Four servo bays in a drone's wings and tail each need a removable cover, 400 a year, that keeps out most of the rain and lets the servo's arm swing through. The cover lies on a level rim of 70 x 55.8 mm with 4 mm corner radii, held by 2.2 mm tapping screws on a 62 x 47.8 mm rectangle. Measured from the middle of that rim, the arm's plane is 21 mm toward one short side and its pivot 4.9 mm toward one long side, 13.5 mm behind the cover's inner face; the arm is 2 mm thick, about 8 mm wide where it passes through, and swings up to 25° each way along the 55.8 mm side, in full sun.

The rim is level and the load is only air, so a flat plate is enough: 1 mm white ASA sheet, cut on a router. A laser would melt its edges and give off hydrogen cyanide. ASA stands the sun without paint, and four cut-outs a drone need no tool.

The outline matches the rim, with four 2.4 mm holes for the screws. The one shape choice is the arm's slot. At the plate's outer face, 14.5 mm from the pivot, 25° moves the arm's middle by 14.5 × tan 25° = 6.8 mm. With half the arm's width that makes about 11 mm each way. The slot is 28 mm long, which leaves nearly 3 mm at each end.

It is 4 mm wide, 1 mm clear on each side of the arm. A wider slot would only let in more water. The pushrod stays outside the cover, so the slot needn't pass its ball joint.

The part in FreeCAD (millimetres):

```python
"""Servo cover. The arm's plane is x = 0 and its pivot lies at y = 46; the middle of the rim is at x = -21, y = 41.1, and z = 0 is halfway through the plate."""

import FreeCAD as App
import Part
from FreeCAD import Vector

LINK = 46
SERVO_BAY = (-56, 14, 13.2, 69)


def grid(sizes):
    return [(sx * sizes[0] / 2, sy * sizes[1] / 2) for sx in (1, -1) for sy in (1, -1)]


BAY_SIZE = (SERVO_BAY[1] - SERVO_BAY[0], SERVO_BAY[3] - SERVO_BAY[2])
BAY_MIDDLE = Vector((SERVO_BAY[0] + SERVO_BAY[1]) / 2, (SERVO_BAY[2] + SERVO_BAY[3]) / 2, -0.5)
BAY_SCREWS = [BAY_MIDDLE + Vector(x, y, 0) for x, y in grid((BAY_SIZE[0] - 8, BAY_SIZE[1] - 8))]

piece = Part.makeBox(BAY_SIZE[0], BAY_SIZE[1], 1, Vector(SERVO_BAY[0], SERVO_BAY[2], -0.5))
piece = piece.makeFillet(4, [e for e in piece.Edges if e.BoundBox.ZLength > 0.5])

screws = [Part.makeCylinder(1.2, 3, p - Vector(0, 0, 1)) for p in BAY_SCREWS]

# Slot along y, 28 long overall and 4 wide
low, high = LINK - 12, LINK + 12
slot = Part.Wire([
    Part.LineSegment(Vector(2, low, -1.5), Vector(2, high, -1.5)).toShape(),
    Part.Arc(Vector(2, high, -1.5), Vector(0, high + 2, -1.5), Vector(-2, high, -1.5)).toShape(),
    Part.LineSegment(Vector(-2, high, -1.5), Vector(-2, low, -1.5)).toShape(),
    Part.Arc(Vector(-2, low, -1.5), Vector(0, low - 2, -1.5), Vector(2, low, -1.5)).toShape(),
])
slot = Part.Face(slot).extrude(Vector(0, 0, 3))

result = piece.cut(screws + [slot])
Part.show(result)
```
